This cover closes the back of a humanoid robot's thigh and also carries the front cover. Sizes are from the knee's axis and the leg's middle plane. Two frame plates offer M3 threads in their rear edges, 49 mm either side of the middle: one pair 49 mm behind and 104 above the axis, the other 10 behind and 250 above. The front cover meets this one in a plane 18 mm behind the axis, with screw points 64 mm out at 128 above and 68 mm out at 268 above.  Above 280 mm this seam bends forward and passes behind the hip's hub, 18 mm ahead of the knee's axis at 370 above. The hip's yoke, 43 mm to either side of the middle, turns about an axis 48 mm ahead and 375 above, and sweeps up to 59 mm from it. A screw drive inside reaches 60 mm behind the axis. When the knee folds to its stop, the calf's rounded back reaches 63 mm above the axis, within 40 mm of the middle. It sees light knocks indoors, and it is visible. 100 a year.

At 100 a year a mould for a deep, curved cover doesn't pay, so it is printed in PA12 powder and painted. The wall is 2.5 mm thick.

Four posts, 9 to 9.5 mm across, stand on the plates' edges. The upper threads lie 8 mm ahead of the seam, so those two posts reach past it into the front cover. Four more posts, joined to the flanks by webs, take the screws that hold the front cover. All eight screws go in from behind through 6.4 mm wells, and their heads draw on floors 3 mm thick. So all of them are reached from one side of the leg.

The lower edge rises toward the back to let the calf in. A notch 80 mm wide goes up to 67 mm above the axis, 4 mm beyond the folded calf. At the top a window 114 mm wide, open from 302 mm above the axis, leaves the hip's yoke room to swing. The shape is symmetric, so one cover fits both legs.

CAD program (build123d, mm):

```python
"""Thigh rear shell. Here z is the height above the floor, and y runs backward from the hip's axis; the knee's axis lies at y = 48, z = 492."""

import math
from bisect import bisect
from functools import cache
from itertools import accumulate
from build123d import *

HIP = (0, 867)  # pivots in the leg's plane are (y, z)
KNEE = (48, 492)
WALL = 2.5
THIGH_SKIN = [(448, 46, -46, 90, 2.2, 3, 0), (462, 53, -54, 102, 2.1, 3, 2), (490, 59, -60, 114, 2.2, 3.4, 9), (530, 63, -64, 123, 2.5, 3.6, 9), (560, 66, -66, 125, 2.7, 3.6, 8),
              (600, 70, -68, 123, 2.7, 3.5, 8), (640, 74, -69, 118, 2.8, 3.4, 8), (680, 78, -70, 111, 2.8, 3.3, 8), (720, 81, -70, 104, 2.9, 3.2, 7), (760, 83, -69, 96, 3.1, 3.2, 5),
              (800, 82, -66, 83, 3.4, 3.2, 3), (835, 79, -61, 68, 3.6, 3.3, 0), (865, 74, -51, 53, 3.8, 3.6, 0), (886, 69, -36, 38, 4, 4, 0), (898, 63, -18, 18, 4, 4, 0)]
CLEAR = {2: 2.4, 2.5: 2.9, 3: 3.4, 4: 4.5, 5: 5.5, 6: 6.6, 8: 9}
FAR = 600  # reaches through any piece
CENTRE = [(0, 0)]
ADD = Mode.ADD
CUT = Mode.SUBTRACT


def across(axis, at):
    """The sketch plane square to an axis. It is drawn in (y, z), (x, z) or (x, y)."""
    return {"x": Plane.YZ.offset(at), "y": Plane.XZ.offset(-at), "z": Plane.XY.offset(at)}[axis]


def spot(axis, at, point):
    k = "xyz".index(axis)
    return Vector(*point[:k], at, *point[k:2])


def along(axis, length=1):
    return Vector(*(length * (axis == a) for a in "xyz"))


def both(half):
    """An outline or pattern that is symmetric about its second axis, from its right half."""
    return [*half, *((-p[0], *p[1:]) for p in reversed(half) if p[0])]


def box(u0, u1, v0, v1, radius=0):
    return [(u0, v0, radius), (u1, v0, radius), (u1, v1, radius), (u0, v1, radius)]


def closed(bends):
    """A face from (start, middle, end) of each bend, joined by straight lines."""
    with BuildSketch() as sketch:
        with BuildLine():
            for (start, middle, end), following in zip(bends, bends[1:] + bends[:1]):
                if (start - end).length > 1e-6:
                    ThreePointArc(start, middle, end)
                if (end - following[0]).length > 1e-6:
                    Line(end, following[0])
        make_face()
    return sketch.sketch


def rounded(corners):
    """A polygon of corners (u, v), or (u, v, radius) where they are rounded."""
    bends = []
    for before, corner, after in zip(corners[-1:] + corners[:-1], corners, corners[1:] + corners[:1]):
        point, radius = Vector(*corner[:2]), corner[2] if len(corner) > 2 else 0
        back, on = (Vector(*before[:2]) - point).normalized(), (Vector(*after[:2]) - point).normalized()
        half = math.radians(back.get_angle(on)) / 2
        reach = radius / math.tan(half)
        bends.append((point + back * reach, point + (back + on).normalized() * (radius / math.sin(half) - radius) if radius else point, point + on * reach))
    return closed(bends)


def wrapped(circles):
    """The outline that runs anticlockwise round circles (u, v, radius). It passes inside those of negative radius."""
    ways = [math.atan2(b[1] - a[1], b[0] - a[0]) - math.acos((a[2] - b[2]) / math.dist(a[:2], b[:2])) for a, b in zip(circles, circles[1:] + circles[:1])]
    bends = []
    for (u, v, radius), first, last in zip(circles, ways[-1:] + ways[:-1], ways):
        turn = (last - first) % math.tau if radius > 0 else -((first - last) % math.tau)
        bends.append(tuple(Vector(u + radius * math.cos(first + turn * k), v + radius * math.sin(first + turn * k)) for k in (0, 0.5, 1)))
    return closed(bends)


def pad(axis, start, end, outline, mode=ADD):
    """Extrudes an outline (corners or a sketch) along an axis."""
    sketch = rounded(outline) if isinstance(outline, list) else outline
    return extrude(sketch.moved(Location(across(axis, start))), amount=abs(end - start), dir=along(axis, math.copysign(1, end - start)), mode=mode)


def pocket(axis, start, end, outline):
    pad(axis, start, end, outline, CUT)


def turned(profile, axis="z", at=0, points=CENTRE, way=1, mode=ADD):
    """Revolves a half section of (radius, height) about the axis through each point."""
    solid = Solid.revolve(rounded(profile).face().moved(Location(Plane.XZ)), 360, Axis.Z)
    add([solid.moved(Location(Plane(spot(axis, at, p), z_dir=along(axis, way)))) for p in points], mode=mode)


def boss(axis, start, end, points, d, mode=ADD):
    turned([(0, 0), (d / 2, 0), (d / 2, abs(end - start)), (0, abs(end - start))], axis, start, points, math.copysign(1, end - start), mode)


def hole(axis, mouth, floor, points, d):
    boss(axis, mouth, floor, points, d, CUT)


def profile_run(rows):
    return [0, *accumulate(math.hypot(b[0] - a[0], max(abs(v - u) for u, v in zip(a[1:4], b[1:4]))) for a, b in zip(rows, rows[1:]))]


def evenly(rows, count):
    """Rows at even steps, on curves that pass through the given ones and never overshoot them."""
    run = profile_run(rows)
    rates = [[(v - u) / (s1 - s0) for u, v in zip(a, b)] for a, b, s0, s1 in zip(rows, rows[1:], run, run[1:])]
    slopes = [rates[0], *([2 * p * q / (p + q) if p * q > 0 else 0 for p, q in zip(a, b)] for a, b in zip(rates, rates[1:])), rates[-1]]
    out = []
    for i in range(count):
        s = run[-1] * i / (count - 1)
        k = min(bisect(run, s), len(run) - 1) - 1
        h = run[k + 1] - run[k]
        t = (s - run[k]) / h
        out.append([(1 + 2 * t) * (1 - t) ** 2 * a + t * (1 - t) ** 2 * h * p + t * t * (3 - 2 * t) * b + t * t * (t - 1) * h * q
                    for a, b, p, q in zip(rows[k], rows[k + 1], slopes[k], slopes[k + 1])])
    return out


def shrunk(rows, wall, shut):
    """The rows a wall's thickness further in. They stop short of a shut end and run past an open one."""
    low, high = rows[0][0] + wall * ("bottom" in shut), rows[-1][0] - wall * ("top" in shut)
    out = []
    for row in [r for r in rows if low <= r[0] <= high]:
        near = [(r, math.sqrt(wall ** 2 - (r[0] - row[0]) ** 2)) for r in rows if abs(r[0] - row[0]) < wall]
        right, left = (min(r[1] + way * sum(r[7:]) - w for r, w in near) for way in (1, -1))
        out.append([row[0], (right + left) / 2, max(r[2] + w for r, w in near), min(r[3] - w for r, w in near), *row[4:7], (right - left) / 2])
    out = [r for r in out if r[1] > 2 and r[3] - r[2] > 4]
    out[0][0] -= 0.4 * wall * ("bottom" not in shut)
    out[-1][0] += 0.4 * wall * ("top" not in shut)
    return out


def section(z, half, front, back, full_front, full_back, crown, aside=0, count=16):
    """A closed outline of two splines, which meet on a diagonal."""
    middle, depth = (front + back) / 2, (back - front) / 2

    def point(angle):
        c, s = math.cos(angle), math.sin(angle)
        power, reach = (full_back, depth) if s > 0 else (full_front, depth + crown)
        r = (abs(c) ** power + abs(s) ** power) ** (-1 / power)
        y = reach * r * s
        if s < 0:  # the crown is pressed flat, which leaves a crease on each side
            over = lambda v: (v + math.hypot(v, crown / 4)) / 2
            y += crown * over(-y - depth + crown / 3) / (over(crown * 4 / 3) or 1) * abs(s)
        return Vector(aside + half * r * c, middle + y, z)

    edges, step = [], math.pi / count
    for start in (math.pi / 8, math.pi * 9 / 8):
        ways = [(point(a + 1e-4) - point(a - 1e-4)) * (step / 2e-4) for a in (start, start + math.pi)]
        edges.append(Edge.make_spline([point(start + k * step) for k in range(count + 1)], ways, parameters=list(range(count + 1)), scale=False))
    return Wire(edges)


def skin(rows, wall=0, shut=(), span=None):
    """The smooth solid through the rows or, with a wall, the room inside it. A span keeps it between two heights."""
    fine = evenly(rows, round(profile_run(rows)[-1] * 2))
    if span:
        fine = [r for r in fine if span[0] <= r[0] <= span[1]]
    if wall:
        fine = shrunk(fine, wall, shut)
    count = min(max(round(profile_run(fine)[-1] / 14), 12), 34)
    return Solid.make_loft([section(*row) for row in evenly(fine, count)])


POST = 9


def shell(rows, shut=(), span=None, posts=(), lugs=()):
    """Adds a skin and hollows it. Posts (axis, start, end, points) stand on its inside, and lugs are posts with a web to the flank."""
    add(skin(rows, span=span))
    add(room_in(rows, shut, span, posts, lugs), mode=CUT)


def room_in(rows, shut=(), span=None, posts=(), lugs=(), wall=WALL):
    with BuildPart() as room:
        add(skin(rows, wall, shut, span))
        for axis, start, end, points in posts:
            hole(axis, start, end, points, POST)
        for axis, start, end, points in lugs:
            for x, v in points:
                pocket(axis, start, end, wrapped([(x, v, POST / 2), (x + math.copysign(40, x), v, POST / 2)]))
    return room.part


def screw_well(axis, face, way, points, floor=3, reach=80):
    """A screw's way in from outside, down to the floor that it draws against a face."""
    hole(axis, face + way * floor, face + way * reach, points, 6.4)
    hole(axis, face - way, face + way * floor, points, CLEAR[3])


HUB = 23.5
THIGH_POSTS = [(97, 596), (58, 742)]  # on the plates' rear edges
THIGH_POST_X = 49
THIGH_LUGS, THIGH_SPLIT_Y = both([(68, 760), (64, 620)]), 66
KNEE_LUGS, KNEE_SEAM_Z = both([(20, -56)]), 543
CALF_NOTCH = box(-40, 40, KNEE[1], 559, 8)  # in the thigh's back, for the calf when the knee lies on its stop
THIGH_FRONT = [(-90, 420), (THIGH_SPLIT_Y, 420), (THIGH_SPLIT_Y, 790, 60), (30, 845, 40), (30, 874, 20), (14, 900), (14, 920), (-90, 920)]
THIGH_WINDOW, WINDOW_BEVEL = (57, 794), (4, 1.6)  # half width and lower edge; width and depth


@cache
def thigh():
    half, sill = THIGH_WINDOW
    posts = [("y", max(y, THIGH_SPLIT_Y + 1), 140, both([(THIGH_POST_X, z)])) for y, z in THIGH_POSTS] + [("z", KNEE_SEAM_Z - 15, KNEE_SEAM_Z + 4, KNEE_LUGS)]
    with BuildPart() as cover:
        shell(THIGH_SKIN, ("top",), posts=posts, lugs=[("y", THIGH_SPLIT_Y - 16, THIGH_SPLIT_Y + 40, THIGH_LUGS)])
        pad("z", KNEE_SEAM_Z - 15, KNEE_SEAM_Z + 4, box(-24, 24, -62.5, -56))
        pocket("y", -FAR, FAR, box(-half, half, sill, 950, 16))
        front = min(cover.faces().filter_by(GeomType.BSPLINE), key=lambda face: face.bounding_box().min.Y)
        chamfer([edge for edge in front.edges() if abs(edge.center().X) < half + 0.1 and sill - 1 < edge.center().Z < HIP[1]], *WINDOW_BEVEL, reference=front)
        pocket("x", -FAR, FAR, [(-60, 440), (140, 440), (140, 562), (KNEE[0] - 7, KNEE[1] + 12), (24, 494, 10), (-22, 460, 40), (-60, 451)])
        hole("x", -FAR, FAR, [KNEE], 2 * HUB + 3)
    return cover.part


with BuildPart() as cover:
    add(thigh())
    pocket("x", -FAR, FAR, THIGH_FRONT)
    pocket("y", THIGH_SPLIT_Y, FAR, CALF_NOTCH)
    screw_well("y", THIGH_SPLIT_Y, 1, THIGH_LUGS)
    boss("y", THIGH_POSTS[1][0], THIGH_SPLIT_Y + 3, both([(THIGH_POST_X, THIGH_POSTS[1][1])]), POST + 0.5)
    for y, z in THIGH_POSTS:
        screw_well("y", y, 1, both([(THIGH_POST_X, z)]))

result = cover.part
```
